We need the ring that keeps two ball bearings apart on the turning shaft of a soldering robot.

Both bearings are 6001 (12 x 28 x 8 mm) on a 12 mm journal. Take the lower face of the lower bearing as zero. Its outer ring is pressed in against a ledge at 8 mm. The upper bearing's outer ring slides in its seat and rests on a wave spring, which stands on a second ledge at 38.4 mm. The spring is 3.3 mm high when free and must be held at 2.0 mm, where it pushes with 65 N.

A locknut clamps both inner rings and your part together; allow 2 kN. The inner rings' shoulders are 17 mm across, and the housing between the bearings is bored 23 mm. It's dry and at room temperature in there. We build 300 a year.

The length does the work here. The upper bearing must sit at 38.4 + 2.0 = 40.4 mm and the lower one ends at 8 mm, so the ring is 32.4 mm long. The spring gains 65 N over 1.3 mm, or 50 N/mm: a ring 0.1 mm out changes the preload by only 5 N. Parallel faces matter more, because a wedge would tilt the inner rings.

The ring is turned from stainless 303 bar and faced to length. Its bore is 12.1 mm, so it slides over the journal and leaves the centring to the bearings.

The outside is 16 mm. That stays within the 17 mm shoulders, so the ring touches only what turns with it, and clears the housing by 3.5 mm all round. The section is 86 mm², and 2 kN loads it to 23 MPa.

The model, in OpenSCAD:

```openscad
// Inner spacer. Its lower face is at z = 0, which is 8 mm above the lower face of the lower bearing.

$fn = 96;
eps = 0.01;

R_BEARING = [12, 28, 8];
ARM_Z = 608;
R_JOURNAL = 12;
HOUSING_Z = 561;
SPIGOT = 2;
FLOAT = 0.6;
HOUSING_TOP = ARM_Z + SPIGOT;
R_SPACER_L = HOUSING_TOP - FLOAT - HOUSING_Z - 2 * R_BEARING[2];

outer = 16;
bore = R_JOURNAL + 0.1;
length = R_SPACER_L;

difference() {
    cylinder(d = outer, h = length);
    translate([0, 0, -eps])
        cylinder(d = bore, h = length + 2 * eps);
}
```
